- Inner half of a toy robot's left leg; 200,000 a year, from moulds without slides.
- Datum: ankle axis at the seam. Coordinates (back, up), then depth inward, in mm.
- Outer shell: socket for a 1.8 pin at (14.2, 5.6), depth 0. Two bosses at (2.4, 28) and (9.4, 26) end at depth 2.2, with sockets for 1.8 pins.
- Hip tongue: between those bosses and depth 4.5, with 2.7 ribbed holes on the same axes. It must be clamped.
- Toe: pin 2.4 x 1.2 on the ankle axis; its arm runs at depth 4.55.
- Foot bar at (7.7, −6.3) and heel bar at (24.2, 0.4), both 3.1. The outer shell retains them; this half only grips.
- Cover: fore-and-aft hinge bar, 2.0 thick and 8.8 long, centred at (11, 0.8), depth 7.45, with a 3.2 x 1.2 collar in its middle. It snaps on.
- Standing load 0.9 N.

The loads are small, so the interfaces shape this piece. It is an ABS shell 6.2 mm deep with a 1.7 mm wall, parted at the seam.

Two stepped pins carry the hip. Their 2.6 mm part fills the tongue's holes but stops 0.1 mm short of its far face, so the outer shell's bosses press on the tongue and not on the pins. The 1.8 mm ends go on into the sockets.

The seats for foot and heel bars are 3.01 mm with no real barb, as the other half retains them.

The cover snaps into two prongs with 1.91 mm seats and 1.75 mm throats. They rise from a pocket sunk to 4.8 mm depth, which makes them 4.15 mm tall and so springier. The mould's core comes up through a window under each prong and forms the barb's underside, so no slide is needed. A small post between them supports the collar.

The model, in FreeCAD:

```python
"""Left inner shell, built as the right one and mirrored at the end.

Depth from the seam runs along +z in the functions, and along -z in the result."""

import math
import FreeCAD as App
import Part
from FreeCAD import Vector

DRAFT, LEAST_DRAFT = 1.0, 0.6
WALL = 1.7
LEAD = 0.3  # lead-in chamfer
GRIP = 0.09  # a clip's seat is this much under its bar
CLOSE_PLAY = 0.1
ROOT = 0.5  # a feature or a cut starts this far inside its neighbour
SLIT_W = 1.2  # a slit behind a clip's seat gives its jaws their spring length
BAR_D = 3.1  # clip bars and pegs
DOWEL_D = 1.8
DOWEL_L = 2.5
DOWEL_BOSS_D = 4.0
LEG_LEAN = 11  # the slope of the sole, which brings the weight 3 mm ahead of the middle of the foot
TONGUE_X = 23.1
LEG_X = 27.6
SOLE_Y = -2.6  # the leg's underside, level when the leg leans
LEG_IN, FLANGE_Z = 6.2, 3.8
LEG_BOX = [(-4.8, 6.9), (0, 6.4), (5.4, -0.6), (5.4, -3.7), (18.4, -6.22), (18.4, 19), (20.7, 22.4, 1), (20.7, 25.5, 1), (6.3, 33.3, 3), (-4.8, 33.3, 3)]
LEG_INNER_TIERS = [(0, 0), (5.6, 0.1), (LEG_IN, 0.7)]
KNEE, KNEE_IN, KNEE_OUT = [(-4.9, 22), (2, 22), (0.2, 36, 0.8), (-5.5, 36, 2.2), (-5.5, 27, 20)], 4.6, 3.8
KNEE_HOLLOW = [(-2.9, 30), (-1.2, 30), (-1.2, 34.4, 0.4), (-3.9, 34.4, 1), (-3.9, 32)]
BAND, BAND_IN = [(-5.4, 6.8), (-3, 6.8), (-3, 11.7), (-5.4, 11.7)], 5.3
SHIN_RECESS, SHIN_RECESS_Z = [(-6, 16), (-4.8, 17.4), (-3.9, 23.4), (-6, 23.4)], 2.3
ANKLE, ANKLE_IN = [(-5.2, -1.64, 0.5), (9.5, -4.5), (9.5, 9), (-1, 9), (-1.6, 6.6), (-5.6, 4.8, 4), (-6.8, 1, 2)], 4.4
FLANGE = [(17, -5.95), (20, -6.53, 1), (24.4, -4.6, 1), (27.6, -1.4, 0.5), (27.6, 16.5, 0.5), (23, 18.4), (25.2, 20.7, 0.5), (20.4, 25.2), (17, 20)]
CLAW_AT, CLAW_MOUTH, CLAW_SLIT = (24.2, 0.4), -40, (7, 100)  # the slit's length and direction
FLANGE_EDGE = 0.7
GROOVES, GROOVE_W, GROOVE_DEEP = [((12.3, 25.5), (0.9, 20.1)), ((13.5, 17.7), (0.6, 11.4)), ((13.2, 9.4), (2.4, 4.2))], 3.8, 0.5
KNEE_GROOVE, KNEE_GROOVE_W = ((-2.7, 26), (-2.7, 29.8)), 1.3
LEG_PINS, LEG_PIN_D = [(2.4, 28), (9.4, 26)], 2.6
LEG_DOWEL_AT = (14.2, 5.6)
HIP_SLOT = [(-0.6, 27), (17, 21), (19.4, 28), (8, 37), (0.6, 37)]
TOE_PIN_D, TOE_PIN_L = 2.4, 1.2
FOOT_AT, FOOT_CLIP_W, FOOT_CLIP_L, FOOT_CLIP_Z = (8.8, -4.7), 5.6, 2, 2.9  # level frame
FOOT_SLIT_L, FOOT_SLIT_W = 1.6, 2.4  # it runs on into the sole
COVER_AT, COVER_AXIS_Z, COVER_BAR_D, COVER_CLIPS = (11, 0.8), 7.45, 2.0, (-2.25, 2.25)
COVER_CLIP, COVER_CLIP_H, COVER_BARB, COVER_COLLAR = (3, 4), 1.5, 0.25, (3.2, 1.2)  # the collar's diameter and width
COVER_POCKET, COVER_POCKET_Z, COVER_POCKET_WALL = (9.5, 6), 4.8, 1.2  # the prongs rise from a sunk floor, which gives them their spring length
TONGUE_T = 2.3


def polar(length, angle, start=(0, 0)):
    return start[0] + length * math.cos(math.radians(angle)), start[1] + length * math.sin(math.radians(angle))


def bearing(a, b):
    return math.degrees(math.atan2(b[1] - a[1], b[0] - a[0]))


def turned(points, angle, about=(0, 0)):
    """The outline turned about the origin, then moved to about."""
    return [(*polar(math.hypot(*p[:2]), bearing((0, 0), p) + angle, about), *p[2:]) for p in points]


def oblong(x0, x1, y0, y1, radius=0):
    return [(x0, y0, radius), (x1, y0, radius), (x1, y1, radius), (x0, y1, radius)]


def centred(size, radius=0, at=(0, 0)):
    return oblong(at[0] - size[0] / 2, at[0] + size[0] / 2, at[1] - size[1] / 2, at[1] + size[1] / 2, radius)


def slot(a, b, width):
    half = width / 2
    return turned(oblong(-half, math.dist(a, b) + half, -half, half), bearing(a, b), a) if False else turned(oblong(-half, math.dist(a, b) + half, -half, half, half), bearing(a, b), a)


def section(points, z=0, inset=0):
    """The outline as a wire at height z, moved inward by inset, with its corners rounded."""
    spots = [Vector(p[0], p[1], z) for p in points]
    ways = [(b - a).normalize() for a, b in zip(spots, spots[1:] + spots[:1])]
    hand = math.copysign(1, sum(a.cross(b).z for a, b in zip(spots, spots[1:] + spots[:1])))
    arcs = []
    for k, point in enumerate(points):
        come, go = ways[k - 1], ways[k]
        corner = spots[k] + Vector(0, 0, hand).cross(come + go) * (inset / (1 + come.dot(go)))
        turn = math.atan2(come.cross(go).z, come.dot(go))
        radius = max(point[2] - inset * math.copysign(1, hand * turn), 0.15) if point[2:] and point[2] and abs(turn) > 1e-3 else 0
        run = radius * math.tan(abs(turn) / 2)
        start, end = corner - come * run, corner + go * run
        chord_middle = (start + end) * 0.5
        bend = math.cos(turn / 2)
        arcs.append((start, chord_middle + (corner - chord_middle) * (bend / (1 + bend)), end))
    edges = []
    for (start, middle, end), (onward, _, _) in zip(arcs, arcs[1:] + arcs[:1]):
        if (end - start).Length > 1e-6:
            edges.append(Part.Arc(start, middle, end).toShape())
        if (onward - end).Length > 1e-6:
            edges.append(Part.LineSegment(end, onward).toShape())
    return Part.Wire(edges)


def joined(shape, pieces):
    for piece in pieces:
        shape = shape.fuse(piece)
    return shape.removeSplitter()


def carved(shape, tools):
    for tool in tools:
        shape = shape.cut(tool)
    return shape


def taper(height, draft=DRAFT):
    return abs(height) * math.tan(math.radians(draft))


def tiered(points, tiers):
    """A ruled loft through the tiers."""
    return Part.makeLoft([section(points, z, inset) for z, inset in tiers], True, True)


def pad(points, z0, z1, edge=0, draft=DRAFT, inset=0):
    """A drafted extrusion that narrows from z0 to z1, with a chamfer there."""
    slim = inset + taper(z1 - z0, draft)
    end = [(z1 - math.copysign(edge, z1 - z0), slim), (z1, slim + edge)] if edge else [(z1, slim)]
    return tiered(points, [(z0, inset), *end])


def plate(points, z0, z1):
    """A straight extrusion, for low walls and side profiles."""
    return Part.Face(section(points, z0)).extrude(Vector(0, 0, z1 - z0))


def lathed(at, profile):
    """A profile (radius, z), closed to the axis and revolved at a place."""
    shut = [(0, profile[0][1]), *profile, (0, profile[-1][1]), (0, profile[0][1])]
    outline = Part.makePolygon([Vector(at[0] + radius, at[1], z) for radius, z in shut])
    return Part.Face(outline).revolve(Vector(at[0], at[1], 0), Vector(0, 0, 1), 360)


def pin(at, d, z0, z1):
    """A round peg from z0 to its chamfered tip at z1."""
    return lathed(at, [(d / 2, z0), (d / 2, z1 - math.copysign(LEAD, z1 - z0)), (d / 2 - LEAD, z1)])


def boss(at, d, z0, z1):
    """A drafted peg or boss."""
    return lathed(at, [(d / 2, z0), (d / 2 - taper(z1 - z0, LEAST_DRAFT), z1)])


def bore(at, d, z0, z1, lead=LEAD):
    """A hole from its countersunk mouth at z0 to z1."""
    return lathed(at, [(d / 2 + lead, z0), (d / 2, z0 + math.copysign(lead, z1 - z0)), (d / 2, z1)])


def clip(at, d, mouth, z0, z1, reach=2.6, barb=GRIP):
    """The seat of a C-clip that grips a bar of diameter d and opens toward the angle mouth."""
    seat, throat, neck = (d - GRIP) / 2, (d - barb) / 2, d * 0.4
    meet = math.sqrt(seat ** 2 - throat ** 2)
    way = [(meet, -throat), (neck, -throat), (reach + 0.2, -d / 2 - 0.15), (reach + 3, -d / 2 - 0.15), (reach + 3, d / 2 + 0.15), (reach + 0.2, d / 2 + 0.15), (neck, throat), (meet, throat)]
    spots = [Vector(x, y, z0) for x, y in turned(way, mouth, at)]
    back = Vector(*polar(seat, mouth + 180, at), z0)
    edges = Part.makePolygon(spots).Edges + [Part.Arc(spots[-1], back, spots[0]).toShape()]
    return Part.Face(Part.Wire(edges)).extrude(Vector(0, 0, z1 - z0))


def slit(at, length, angle, z0, z1, width=SLIT_W):
    """Runs from a clip's seat into the piece. It narrows from z0 to z1."""
    return pad(slot(at, polar(length, angle, at), width), z0, z1, draft=LEAST_DRAFT, inset=-taper(z1 - z0, LEAST_DRAFT))


def shrunk(tiers, wall):
    """The tiers of the hollow inside a shell that is open at z = 0."""
    if not wall:
        return tiers
    top = tiers[-1][0]
    return [(-ROOT if z == 0 else z - wall * (1 if z == top else 0.6), inset + wall) for z, inset in tiers]


ORIGIN = (0, 0)
FOOT_CLIP_AT = turned([FOOT_AT], -LEG_LEAN)[0]
YZ = App.Placement(Vector(0, 0, 0), App.Rotation(Vector(1, 1, 1), 120))  # x to y, y to z, z to x


def leg_body(wall=0):
    """The inner shell's outside, rising along +z from the seam; with a wall, the hollow in it."""
    body = tiered(LEG_BOX, shrunk(LEG_INNER_TIERS, wall))
    ankle = pad(ANKLE, -ROOT * bool(wall), ANKLE_IN - wall * 1.4, edge=0.5 * (not wall), inset=wall + 0.03)
    return joined(body, [ankle])


def leg_shell():
    prongs = turned(oblong(-FOOT_CLIP_W / 2, FOOT_CLIP_W / 2, -FOOT_CLIP_L, SOLE_Y - FOOT_AT[1] + 1), -LEG_LEAN, FOOT_CLIP_AT)
    hollow = carved(leg_body(WALL), [
        boss(LEG_DOWEL_AT, DOWEL_BOSS_D, LEG_IN, 0),
        pad(centred(COVER_POCKET, at=COVER_AT), LEG_IN, COVER_POCKET_Z - COVER_POCKET_WALL, inset=-COVER_POCKET_WALL),
    ])
    shell = joined(leg_body(), [
        pad(KNEE, 0, KNEE_IN, edge=0.7),
        pad(FLANGE, 0, FLANGE_Z, edge=FLANGE_EDGE),
        plate(prongs, 0, FOOT_CLIP_Z),
        pad(BAND, 0, BAND_IN, edge=LEAD),
    ])
    way_in = turned(oblong((GRIP - TOE_PIN_D) / 2, (TOE_PIN_D - GRIP) / 2, -4, 0), -LEG_LEAN)  # the toe's pin slides up here
    return carved(shell, [
        hollow,
        pad(KNEE_HOLLOW, -ROOT, KNEE_OUT - WALL),
        plate(SHIN_RECESS, 0, SHIN_RECESS_Z),
        clip(FOOT_CLIP_AT, BAR_D, -90 - LEG_LEAN, 0, FOOT_CLIP_Z, reach=FOOT_CLIP_L - 0.1),
        slit(FOOT_CLIP_AT, FOOT_SLIT_L, 90 - LEG_LEAN, 0, FOOT_CLIP_Z, FOOT_SLIT_W),
        clip(CLAW_AT, BAR_D, CLAW_MOUTH, 0, FLANGE_Z),
        slit(CLAW_AT, *CLAW_SLIT, FLANGE_Z, 0),
        bore(ORIGIN, TOE_PIN_D - GRIP, ANKLE_IN, ANKLE_IN - TOE_PIN_L - 0.1, 0.2),
        plate(way_in, ANKLE_IN - TOE_PIN_L - 0.1, ANKLE_IN),
    ])


def barb_window(along):
    """Under a cover clip. The core rises through it and forms the barbs' undersides."""
    return centred((COVER_CLIP[0] + CLOSE_PLAY, COVER_BAR_D - GRIP), at=(COVER_AT[0] + along, COVER_AT[1]))


def make_right_inner_shell():
    floor, collar_d = LEG_X - TONGUE_X, COVER_COLLAR[0]
    shell = leg_shell().cut(pad(HIP_SLOT, -ROOT, floor))
    for outline in [slot(a, b, GROOVE_W) for a, b in GROOVES] + [slot(*KNEE_GROOVE, KNEE_GROOVE_W)]:
        shell = shell.cut(plate(outline, LEG_IN - GROOVE_DEEP, LEG_IN))
    pins = [pin(LEG_DOWEL_AT, DOWEL_D, 0, -DOWEL_L)]
    for at in LEG_PINS:
        pins.append(pin(at, LEG_PIN_D, floor + ROOT, floor - TONGUE_T + CLOSE_PLAY))
        pins.append(pin(at, DOWEL_D, floor, floor - TONGUE_T - DOWEL_L))
    shell = joined(shell, pins)
    shell = shell.cut(plate(centred(COVER_POCKET, LEAD, COVER_AT), COVER_POCKET_Z, LEG_IN))
    rest = plate(centred((COVER_COLLAR[1], COVER_COLLAR[1]), at=COVER_AT), COVER_POCKET_Z, COVER_AXIS_Z - collar_d / 2)  # the cover's collar rests here
    shell = joined(shell, [rest])
    for along in COVER_CLIPS:
        middle, half = COVER_AT[0] + along, COVER_CLIP[0] / 2 + 0.1
        prong = pad(centred(COVER_CLIP, at=(middle, COVER_AT[1])), COVER_POCKET_Z, COVER_AXIS_Z + COVER_CLIP_H, edge=0.15, draft=LEAST_DRAFT)
        seat = clip((COVER_AT[1], COVER_AXIS_Z), COVER_BAR_D, 90, middle - half, middle + half, reach=COVER_CLIP_H + 0.2, barb=COVER_BARB)
        window = pad(barb_window(along), COVER_AXIS_Z, 0, draft=-LEAST_DRAFT)
        shell = carved(joined(shell, [prong]), [seat.transformed(YZ.toMatrix()), window])
    return shell.removeSplitter()


part = make_right_inner_shell()

result = part.mirror(Vector(0, 0, 0), Vector(0, 0, 1))
Part.show(result)
```
